- One of two supports that hold a 10 g camera in a drone's nose, one on each side. 6,000 a year.
- Datum: the camera's tilt axis at the aircraft's centre line.
- The camera's flat side is 9.5 mm out, with an M2 thread 4.5 mm deep on the tilt axis. Its case is ABS.
- A fixed hexagon post stands 18.5 mm out and 18.5 mm forward: 5 mm across flats, 5.7 mm over its corners, upright.
- Plates close the space 17.5 mm above and below the axis.
- The pilot sets the tilt by hand from level to 40° up, and it must stay there through rotor vibration and 3 g.
- No rattle is allowed, since it shows in the picture.

Vibration and rattle point to a soft part, so the cheek is moulded in TPU. It holds to the post by its own stretch: the sleeve is bored 5.2 mm and goes over 5.7 mm corners, with a wall of 1.9 mm.

It is 35 mm high and fills the space between the plates, so it can't creep along the post. From the sleeve it runs back to a flat cheek, 4.5 mm thick, against the camera's side. An M2 x 8 screw through a 2.2 mm hole leaves 3.5 mm in the camera's thread. Tightening it squeezes the TPU, and that friction holds the tilt. The screw has a nylon patch, fitted dry: TPU relaxes, so a plain screw could back out under vibration, and liquid thread lock can crack the ABS.

The rear corners are cut off by 12 mm above and below, where nothing is held. Top and bottom are alike, so the same piece turned over fits the other side, and one mould makes both.

The model, in CadQuery:

```python
"""Camera cheek. The left cheek, origin on the centre line at the camera's pivot. The right one is the same, upside down."""

import math

import cadquery as cq

M2_CLEAR = 2.2
BAY = 35  # clear height between main and top plate
BODY_W = 46
NOSE_POST = (18.5, -102)
FORK_R = BODY_W / 2 - NOSE_POST[0]
NOSE_NOTCH_Y = -92
POST_AF = 5
CAMERA_W = 19
CAMERA_Y = -83.5
CHEEK_T, CHEEK_KNEE_Y, CHEEK_EAR = 4.5, -98, 5
SLEEVE_BORE = POST_AF + 0.2  # the soft sleeves stretch over the corners of their standoffs

inner, outer = CAMERA_W / 2, CAMERA_W / 2 + CHEEK_T
x, y = NOSE_POST[0], NOSE_POST[1] - CAMERA_Y
front, tip, back = (
    (x + FORK_R * math.cos(math.radians(a)), y + FORK_R * math.sin(math.radians(a)))
    for a in (215, 312.5, 410)
)
taper = NOSE_NOTCH_Y - CAMERA_Y + 1

cheek = (
    cq.Workplane("XY", origin=(0, 0, -BAY / 2))
    .moveTo(inner, CHEEK_EAR)
    .lineTo(inner, CHEEK_KNEE_Y - CAMERA_Y)
    .lineTo(*front)
    .threePointArc(tip, back)
    .lineTo(outer, taper)
    .lineTo(outer, CHEEK_EAR)
    .close()
    .moveTo(x, y)
    .circle(SLEEVE_BORE / 2)
    .extrude(BAY)
    .faces(">Y")
    .edges("|X")
    .chamfer(CHEEK_EAR - taper - 0.5)
)
pivot = cq.Workplane("YZ").circle(M2_CLEAR / 2).extrude(outer + 1)

result = cheek.cut(pivot)
```
